A cast lever that throws the belt off a treadle's wheel needs a pivot on which it still turns freely when the pivot is tight. The lever's hub is bored 7 mm, with a counterbore 11.6 mm wide and 3.5 mm deep on top, and 10.3 mm of hub remains below the counterbore's floor. It stands on a flat iron face with an M5 hole, threaded 9.5 mm deep. The finger's push, at most 15 N, acts 10.5 mm above that face. Nothing should stick up to catch a sleeve, and a screwdriver should be enough to remove it. Dry room, a drop of oil; one per stand, 20,000 a year.

A shoulder screw separates the two jobs: the shoulder clamps on the iron face, and the lever turns on it untouched. The shoulder is 10.7 mm long against 10.3 mm of hub, which leaves 0.4 mm of end play, and 6.85 mm thick in the 7 mm bore.

The head, 11 mm wide and 3.5 mm high with a rounded edge, sinks into the counterbore to within a few tenths of flush. Its slot is 1.2 mm wide and 1.6 mm deep.

The M5 thread reaches 8 mm down. Its first 0.8 mm is a plain neck, 4 mm thick, where the rolled thread runs out below the shoulder. The hole's thread begins right at the iron face and is only 4.1 to 4.3 mm wide inside: a neck left at the blank's 4.5 mm doesn't enter it, and the screw jams with its shoulder up to 0.8 mm short of the face. So the neck is turned to 4 mm before the thread is rolled. The finger's 15 N × 10.5 mm = 158 N mm gives about 25 MPa on the 4 mm neck, so soft C10C steel will do, cold-headed, turned at the neck and thread-rolled.

The part in FreeCAD (millimetres):

```python
"""Shifter screw."""

import math

import FreeCAD as App
import Part
from FreeCAD import Vector

KEEPER_D = 28
SHIFTER_H = 14
PIVOT_HEAD = (11, 3.5)
PIVOT_SLOT = (1.2, 1.6)
SHOULDER_D = 6.85
PIVOT_THREAD = (5, 8)


def slotted(body, top, width, depth):
    slot = Part.makeBox(
        2 * KEEPER_D, width, 2 * depth, Vector(-KEEPER_D, -width / 2, top - depth)
    )
    return body.cut(slot)


SHOULDER_L = SHIFTER_H - PIVOT_HEAD[1] + 0.2

(head, height), (d, length), under = PIVOT_HEAD, PIVOT_THREAD, SHOULDER_L
top = under + height
r = 1.5
bulge = r * math.sqrt(0.5)
rounding = Part.Arc(
    Vector(head / 2 - r, 0, top),
    Vector(head / 2 - r + bulge, 0, top - r + bulge),
    Vector(head / 2, 0, top - r),
).toShape()
outline = Part.makePolygon([
    Vector(head / 2, 0, top - r),
    Vector(head / 2, 0, under),
    Vector(SHOULDER_D / 2, 0, under),
    Vector(SHOULDER_D / 2, 0, 0),
    Vector(d / 2 - 0.5, 0, 0),  # the neck enters the hole's thread, 4.1 wide inside
    Vector(d / 2 - 0.5, 0, -0.8),
    Vector(d / 2, 0, -0.8),
    Vector(d / 2, 0, 0.5 - length),
    Vector(d / 2 - 0.5, 0, -length),
    Vector(0, 0, -length),
    Vector(0, 0, top),
    Vector(head / 2 - r, 0, top),
])
profile = Part.Face(Part.Wire([rounding] + outline.Edges))
body = profile.revolve(Vector(0, 0, 0), Vector(0, 0, 1), 360)

result = slotted(body, top, *PIVOT_SLOT)
Part.show(result)
```
